This silver piece holds a quadcopter's motor at the end of a folding arm and keeps the arm open in flight; the line needs 800,000 a year. With the pivot's axis as origin and the joint with the lower arm at z 0, the body's ring faces it at z 4.9 and a clamping pin, 3.1 mm thick with a flat 1.25 mm from its axis on the rotor's side, comes down through it; the arm folds by 100°, anticlockwise from above, and a spring tooth on the body points inward to 5.45 mm at 286° from the open arm's line, its holding flank 46° from the tangent, and must resist about 25 mN m. The motor, 7 x 16 mm, stands 20 mm out with its top at z 7.3 and pulls up with 0.2 N. The lower arm's cup is 8.6 mm inside, and its loop needs a catch under a bar at z 2.2, 5.35 mm from the motor's axis. A guard sits at z 6.5 on an 8.9 mm bore with a screw 6.2 mm inboard, which takes 11 N sideways; two leads run inside.

Lift pulls the motor upward, so I seat it against a shoulder at the top of the pod and press it in from below. Six crush ribs stand 6.84 mm apart across the seat and grip the 7 mm can without glue.

The arm is a tapered half tube in ABS with 0.95 mm walls, open downward, so the leads can be laid in before it is closed. ABS also takes the silver paint.

On the hub, a rib reaches out to 6 mm and is set 0.26 mm into the tooth. The pivot's play takes 0.2 mm of that, and the rest presses the open arm on its stop. A rounded rib that reaches only 5.75 mm rests against the tooth's other side and keeps the arm folded.

An 8.8 mm spigot centres the guard. The post for its screw flares into the tube, because the 11 N pushes it sideways. A thin lip enters the cup and lines up the two halves.

The model, in CadQuery:

```python
"""Upper arm. The pivot's axis is at x = y = 0 and the rotor lies along +x; z counts from the ground, so the joint with the lower arm is at z 15.5 (SEAM)."""

import math
import cadquery as cq

ARM = 20  # fold pivot to rotor
FOLD = 100
ARM_WALL = 0.95
DRAFT = 1
BARB = 0.35
BARB_GAP = 0.12
PLAY = 0.05  # a side, between pieces that stand still
LEAD_IN = 0.15  # of a screw's pilot
SEAM = 15.5
DETENT_AT, DETENT_H, DETENT_LAND, DETENT_PRELOAD = 286, 0.9, 0.4, 0.26  # the rib is drawn this far into the tooth, along the radius; the journal's play takes 0.2
TOOTH_TIP_R = 5.45
HOLD_ANGLE = 46
OPEN_RIB_TIP_R, FOLDED_RIB_TIP_R, FOLDED_RIB_R, FOLDED_RIB_PAST = 6, 5.75, 1.2, 15  # the low rib rests so many degrees past the tooth
HUB_R = 5.4
HUB_TOP_R = 5.3
HUB_H = 4.75
TUBE_ROOT_R, TUBE_TIP_R = 4.45, 3.15  # at the pivot's and the rotor's axis
BLEND = 0.4  # where the tube meets hub and pod
PIN_R = 1.5
PIN_FLAT = 1.2
POD_R, POD_TOP, SPIGOT_R, SPIGOT_TOP = 5.25, 22, 4.4, 23.5
CROWN_R, CROWN_TOP, CROWN_HOLE_R = 3.5, 24, 2
LOOP_R = 6.45
LOOP_BAR_Z = 17.7
POD_BARB_W = 1.8  # narrow, so that the bar bows over it with under 3% of strain
LIP_H, LIP_SWEEP = 0.9, 260  # centres the upper arm in the cup, open toward the leads
EAR_AT, EAR_POST_R, POST_BLEND = 6.2, 1.6, 1.2  # guard screw, inboard of the rotor
MOTOR_R = 3.5
MOTOR_L = 16
MOTOR_Z = 6.8
MOTOR_SEAT_R, MOTOR_SEAT_L, CRUSH, CRUSH_R, CRUSH_RIBS = 3.55, 2.8, 0.08, 0.35, 6  # ribs in the seat are crushed by the can
SMALL_PILOT_R = 0.475
MOTOR_TOP = MOTOR_Z + MOTOR_L


def above(z):
    """A block that holds everything above z."""
    return cq.Workplane("XY", origin=(0, 0, z)).box(100, 100, 50, centered=(True, True, False))


def lean(height, angle=DRAFT):
    return height * math.tan(math.radians(angle))


def polar(radius, angle):
    return radius * math.cos(math.radians(angle)), radius * math.sin(math.radians(angle))


def tube_radius(x):
    return TUBE_ROOT_R + (TUBE_TIP_R - TUBE_ROOT_R) * x / ARM


def turned(points, x=0, start=0, sweep=360):
    """A section of (radius, z) points, revolved about an upright axis at x."""
    plane = cq.Plane(origin=(x, 0, 0), xDir=(*polar(1, start), 0), normal=(*polar(1, start - 90), 0))
    return cq.Workplane(plane).polyline(points).close().revolve(sweep, (0, 0, 0), (0, 1, 0))


def tube(grow=0.0, start=0, end=ARM):
    """The arm's tapered tube along x, at the seam."""
    return (
        cq.Workplane("XY", origin=(0, 0, SEAM))
        .polyline([(start, 0), (end, 0), (end, tube_radius(end) + grow), (start, tube_radius(start) + grow)])
        .close()
        .revolve(360, (0, 0, 0), (1, 0, 0))
    )


def flank(radius, preload=0.0):
    """A point on the detent's holding flank, with x along the radius through the tooth's tip."""
    return radius, lean(TOOTH_TIP_R + preload - radius, 90 - HOLD_ANGLE)


def is_blend(edge):
    """Whether an edge is where the tube meets another round body."""
    return edge.geomType() == "BSPLINE"


hub_top = SEAM + HUB_H
barb_h = LOOP_BAR_Z - BARB_GAP - SEAM
barb = (
    cq.Workplane("XY", origin=(ARM, 0, SEAM))
    .circle(POD_R + BARB + 2 * PLAY)
    .extrude(barb_h)
    .intersect(cq.Workplane("XY", origin=(ARM, 0, SEAM)).box(LOOP_R, POD_BARB_W, barb_h, centered=(False, True, False)))
)

# for the guard's screw; it flares into the tube
post = (
    tube(0, HUB_R + 2)
    .union(cq.Workplane(obj=cq.Solid.makeCone(
        EAR_POST_R + lean(5, 2), EAR_POST_R, POD_TOP - SEAM - 2, cq.Vector(ARM - EAR_AT, 0, SEAM + 2))))
    .edges().filter(is_blend).fillet(POST_BLEND)
    .intersect(above(SEAM + 1))
)

foot, tip = flank(HUB_R - 0.3, DETENT_PRELOAD), flank(OPEN_RIB_TIP_R, DETENT_PRELOAD)
open_rib = (
    cq.Workplane("XY", origin=(0, 0, SEAM))
    .polyline([foot, (foot[0], tip[1] - 3 * DETENT_LAND), (tip[0] - 0.03, tip[1] - DETENT_LAND), tip])
    .close()
    .extrude(DETENT_H)
    .edges("|Z").edges("not <X").fillet(0.15)
    .rotate((0, 0, 0), (0, 0, 1), DETENT_AT)
)
folded_rib = cq.Workplane(obj=cq.Solid.makeCone(
    FOLDED_RIB_R, FOLDED_RIB_R - lean(DETENT_H, 2), DETENT_H,
    cq.Vector(*polar(FOLDED_RIB_TIP_R - FOLDED_RIB_R, DETENT_AT + FOLDED_RIB_PAST - FOLD), SEAM)))

hub = turned([(0, SEAM - HUB_H), (2 * HUB_R - HUB_TOP_R, SEAM - HUB_H + 0.2), (HUB_TOP_R, hub_top - 0.2), (HUB_TOP_R - 0.2, hub_top),
              (0, hub_top)], start=90)
pod = turned([(0, SEAM - 5), (POD_R + lean(5), SEAM - 5), (POD_R - lean(POD_TOP - SEAM), POD_TOP), (SPIGOT_R, POD_TOP),
              (SPIGOT_R, SPIGOT_TOP - 0.25), (SPIGOT_R - 0.25, SPIGOT_TOP), (CROWN_R, SPIGOT_TOP), (CROWN_R, CROWN_TOP - 0.15),
              (CROWN_R - 0.15, CROWN_TOP), (0, CROWN_TOP)], ARM)
arm = (
    tube().union(hub).union(pod)
    .edges().filter(is_blend).fillet(BLEND)
    .intersect(above(SEAM))
    .union(post)
)

# Barb for the lower arm's loop, and the detent ribs for open and folded
arm = arm.union(barb).union(open_rib).union(folded_rib)

# Hub room with the pin's sleeve, lead channel and motor seat
arm = arm.cut(turned([(PIN_R + ARM_WALL, SEAM + 2), (0, SEAM + 2), (0, SEAM), (HUB_R - ARM_WALL, SEAM), (HUB_TOP_R - ARM_WALL, hub_top - ARM_WALL),
                      (PIN_R + ARM_WALL + 0.05, hub_top - ARM_WALL)]))
arm = arm.cut(tube(-ARM_WALL, PIN_R + ARM_WALL + 0.5))
arm = arm.cut(turned([(0, SEAM), (MOTOR_R + 0.12, SEAM), (MOTOR_SEAT_R, MOTOR_TOP), (CROWN_HOLE_R, MOTOR_TOP), (CROWN_HOLE_R, CROWN_TOP), (0, CROWN_TOP)], ARM))

# crush ribs
crush_rib = turned([(0, 0), (CRUSH_R, 0), (CRUSH_R - 0.02, 1 - MOTOR_SEAT_L), (CRUSH_R / 2, -MOTOR_SEAT_L), (0, -MOTOR_SEAT_L)]).val()
arm = arm.union(
    cq.Workplane("XY", origin=(ARM, 0, MOTOR_TOP))
    .polarArray(MOTOR_R - CRUSH + CRUSH_R, 0, 360, CRUSH_RIBS)
    .eachpoint(lambda loc: crush_rib.moved(loc), True)
)

pin_r, pin_flat = PIN_R + 2 * PLAY, PIN_FLAT + 2 * PLAY
pin_y = math.sqrt(pin_r**2 - pin_flat**2)
arm = arm.cut(
    cq.Workplane("XY", origin=(0, 0, hub_top))
    .moveTo(pin_flat, pin_y)
    .threePointArc((-pin_r, 0), (pin_flat, -pin_y))
    .close()
    .extrude(-HUB_H, taper=0.5)
)

# The guard screw's pilot, with a countersunk mouth
arm = arm.cut(turned([(0, POD_TOP), (SMALL_PILOT_R + LEAD_IN, POD_TOP), (SMALL_PILOT_R, POD_TOP - 2 * LEAD_IN), (SMALL_PILOT_R, SEAM), (0, SEAM)],
                     ARM - EAR_AT))

# Lip that enters the cup, with a lead-in on both sides
lip_r = POD_R - ARM_WALL - PLAY
arm = arm.union(turned([(MOTOR_R + 0.12, SEAM), (lip_r, SEAM), (lip_r - 0.03, SEAM - LIP_H + 0.25), (lip_r - 0.15, SEAM - LIP_H),
                        (MOTOR_R + 0.25, SEAM - LIP_H), (MOTOR_R + 0.14, SEAM - LIP_H + 0.25)], ARM, -LIP_SWEEP / 2, LIP_SWEEP))

result = arm
```
